- Holds 96 capped sample tubes upright, 8 x 12, while caps are driven and codes read from below.
- Heights run from the underside.
- Deck nest: footprint 127.76 x 85.48 mm, ±0.25; flange 2.41 high.
- Tube grid: pitch 9; A1 lies 14.38 and 11.24 from the edges.
- Each tube: rim 8.6 diameter, its underside at 30.8. Barrel 8.0 below it, tapering 0.5° a side; its conical shoulder runs in from 5.9 to 5.0. Below 5.0, a 6.0 foot with eight vanes, 0.8 wide, reaching out to the barrel; their lower ridges start at 1.6.
- Load per tube: 70 N mm either way, 8 N down. Tubes lift out freely and drop back at any angle.
- Code reader: 3 x 3 mm clear view of each tube.
- Gripper: 26 N on the long sides.
- Room for a later hinged lid.
- 110 g at most; -196 to 37 °C; ethanol wipes.
- 100,000 a year.

The footprint tolerance favours a resin that shrinks little, so this is moulded in HIPS. At -196 °C the rubber in HIPS is glassy and no longer toughens it, so a rack straight from the cold may crack if knocked or dropped. Grip and drop trials at that temperature are still to be done before the resin is settled.

Square wells, 8.2 mm at the deck, catch the 8.6 mm rim on four edges and clear the barrel by 0.1 mm a side. Round wells would add about 40 g and exceed the mass limit. The wells taper by 0.5° for their core pins and are open below for the reader.

Four keys per well, 1.2 mm wide, stand between the vanes and stop 0.1 mm short of the foot. They leave about 4° of play each way. Their tops are 70° ridges, so a vane slides off to one side. One key's ridge starts at 4.9 mm and the others' at 4.1 mm, so that one turns the tube before the others meet it.

The skirt is a hollow 1.3 mm wall. Five ribs behind each long side, 18 mm apart, carry the gripper's force to the grid. Two corner recesses and an end bay, 2.6 mm deep, leave room for the lid.

CAD program (CadQuery, mm):

```python
"""Rack."""

from math import copysign, radians, sqrt, tan
import cadquery as cq

COLUMNS, ROWS, PITCH = 12, 8, 9  # ANSI/SLAS 4: A1 lies 14.38 and 11.24 from the edges
BASE_L, BASE_W, BASE_R = 127.76, 85.48, 3.18  # ANSI/SLAS 1 footprint
FLANGE_H, FLANGE_EDGE_R, FLANGE_ROOT_R = 2.41, 0.4, 0.8  # ANSI/SLAS 3 short flange
BODY_L, BODY_W, BODY_R = 124.3, 81.7, 2.8
A1_CUT = 10
DRAFT = 0.5
SLOPE = tan(radians(DRAFT))
WALL = 1.3  # hollow skirt
WELL = 8.2  # the tube's rim rests on its edges; the lead-in is on the tube, which enters from 1.1 aside
GRID_Z, GRID_WALL = 1.2, 1.1  # the wells are open below for the code reader
KEYS, KEY_W, KEY_TOP, KEY_PLAY = 4, 1.2, 4.9, 0.1  # rotation lock
KEY_LEAD, POINT = 0.8, 70  # one key stands higher and turns the tube before the others meet it; angle of the ridges
SIDE_RIBS, END_RIBS, RIB_T, RIB_H, RIB_STEP, TIE_W = 5, 3, 1.2, 23, 2 * PITCH, 4  # back the skirt against a gripper
RECESS_DEPTH = 2.6
BAY_W, BAY_R = 42.6, 0.4
BAY_H = 10
SLOT_X, SLOT_H, KNEE_X, KNEE_R, COVE_R, RUN_OUT = 54, 2.8, 58.5, 1.5, 0.8, 26
LEDGE_X, LEDGE_T, LEDGE_TIP = 59.8, 1.4, 0.5
HEAD_H = 2.3
CLOSED_L = 33.3
LIFT = 1
RIM_Z = CLOSED_L - HEAD_H
RIM_H = 1.2
FOOT_D = 6
DECK = LIFT + RIM_Z - RIM_H
WELLS = [((c - (COLUMNS - 1) / 2) * PITCH, ((ROWS - 1) / 2 - r) * PITCH) for c in range(COLUMNS) for r in range(ROWS)]
GRID_L, GRID_W = ((n - 1) * PITCH + WELL + 2 * GRID_WALL for n in (COLUMNS, ROWS))
END_X, SIDE_Y = (size / 2 - DECK * SLOPE for size in (BODY_L, BODY_W))  # the deck's edges


def hanging(length, width, depth, radius=0, turn=0):
    """A block that hangs from the deck and narrows by the draft."""
    deck = cq.Plane((0, 0, DECK), (1, 0, 0), (0, 0, -1))
    plan = cq.Sketch().rect(length, width, angle=turn)
    if radius:
        plan = plan.vertices().fillet(radius)
    return cq.Workplane(deck).placeSketch(plan).extrude(depth, taper=DRAFT)


def rack_block(inset=0):
    """Flange and walls as one solid; with an inset, the room inside them."""
    base = cq.Sketch().rect(BASE_L - 2 * inset, BASE_W - 2 * inset).vertices().fillet(BASE_R - inset)
    plan = (
        cq.Sketch()
        .rect(BODY_L - 2 * inset, BODY_W - 2 * inset)
        .vertices("<X and >Y")
        .chamfer(A1_CUT - inset * (2 - sqrt(2)))
        .reset()
        .vertices(">X or <Y")
        .fillet(BODY_R - inset)
    )
    flange = cq.Workplane().placeSketch(base).extrude(FLANGE_H - inset, taper=DRAFT)
    body = cq.Workplane().placeSketch(plan).extrude(DECK - inset, taper=DRAFT)
    if inset:
        return flange.union(body)
    root = cq.selectors.BoxSelector(
        (-BODY_L / 2, -BODY_W / 2, FLANGE_H - 0.01), (BODY_L / 2, BODY_W / 2, FLANGE_H + 0.01)
    )
    return flange.faces(">Z").edges().fillet(FLANGE_EDGE_R).union(body).edges(root).fillet(FLANGE_ROOT_R)


def latch_bay(grow=0):
    """The wide recess in the A1 end. Grown, the wall behind it."""
    bay = hanging(2 * (RECESS_DEPTH + grow), BAY_W + 2 * grow, BAY_H + grow, BAY_R + grow)
    return bay.translate((-END_X, 0, 0))


def hinge_seat(grow=0):
    """The corner recess on the -y side: a slot under a ledge, and its run-out. Grown, the wall behind it, as far as the grid."""
    floor, out, top = DECK - LEDGE_T - SLOT_H - grow, BASE_L / 2, DECK + 1
    knee = KNEE_X - grow * tan(radians(45 - RUN_OUT / 2))
    lower = [(SLOT_X - grow, floor), (knee, floor), (out, floor - (out - knee) / tan(radians(RUN_OUT))), (out, top)]
    ledge = [(LEDGE_X, top), (LEDGE_X, DECK - LEDGE_TIP), (KNEE_X, DECK - LEDGE_T), (SLOT_X, DECK - LEDGE_T)]
    seat = (
        cq.Workplane("XZ")
        .workplane(offset=GRID_W / 2 - GRID_WALL / 4 if grow else SIDE_Y - RECESS_DEPTH)
        .polyline(lower + ([(SLOT_X - grow, top)] if grow else ledge))
        .close()
        .extrude(2 * (RECESS_DEPTH + grow))
    )
    if not grow:
        seat = seat.edges("|Y").edges(cq.selectors.NearestToPointSelector((knee, -SIDE_Y, floor))).fillet(KNEE_R)
        seat = seat.faces(">Y").edges().filter(lambda e: e.Center().z < floor + 0.01).fillet(COVE_R)
    return seat


def tooth(radius, root, tip, width):
    """A key or a vane: a radial rib that ends in a knife ridge. The ridge starts at radius and tip, and rises outward at 45 degrees."""
    eaves = tip + copysign(width / 2 / tan(radians(POINT / 2)), root - tip)
    foot = width / 2 + abs(root - eaves) * SLOPE
    plane = cq.Plane((radius, 0, 0), (0, 1, 0), (1, 0, -SLOPE))
    points = [(-foot, root), (foot, root), (width / 2, eaves), (0, tip), (-width / 2, eaves)]
    profile = cq.Wire.makePolygon([plane.toWorldCoords(p) for p in points], close=True)
    return cq.Workplane(obj=cq.Solid.extrudeLinear(profile, [], cq.Vector(1, 0, 1) * (WELL / 2 - radius)))


def well():
    """The room of one well. Its keys stand between the tube's vanes, clear of its shoulder."""
    tips = [KEY_TOP] + [KEY_TOP - KEY_LEAD] * (KEYS - 1)
    room = hanging(WELL, WELL, DECK - GRID_Z)
    for k, tip in enumerate(tips):
        key = tooth(FOOT_D / 2 + KEY_PLAY, 0, tip, KEY_W)
        room = room.cut(key.rotate((0, 0, 0), (0, 0, 1), k * 360 / KEYS))
    return room


def underside():
    """The room under the deck, round the grid and below it."""
    backing = hinge_seat(WALL)
    side_rib = hanging(RIB_T, BASE_W, RIB_H).val()
    end_rib = hanging(BASE_L, RIB_T, RIB_H).val()
    # ties the grid's corner to the cut-off A1 corner
    tie = hanging(TIE_W, TIE_W, DECK - GRID_Z, turn=45).translate((-GRID_L / 2, GRID_W / 2, 0))
    return (
        rack_block(WALL)
        .cut(hanging(GRID_L, GRID_W, DECK - GRID_Z, GRID_WALL))
        .cut(tie)
        .cut(cq.Workplane().rarray(RIB_STEP, 1, SIDE_RIBS, 1).eachpoint(lambda loc: side_rib.moved(loc)))
        .cut(cq.Workplane().rarray(1, RIB_STEP, 1, END_RIBS).eachpoint(lambda loc: end_rib.moved(loc)))
        .cut(latch_bay(WALL))
        .cut(backing)
        .cut(backing.mirror("XZ"))
    )


seat, room = hinge_seat(), well().val()
rack = (
    rack_block()
    .cut(underside())
    .cut(latch_bay())
    .cut(seat)
    .cut(seat.mirror("XZ"))
    .cut(cq.Workplane().pushPoints(WELLS).eachpoint(lambda loc: room.moved(loc)))
)

result = rack
```
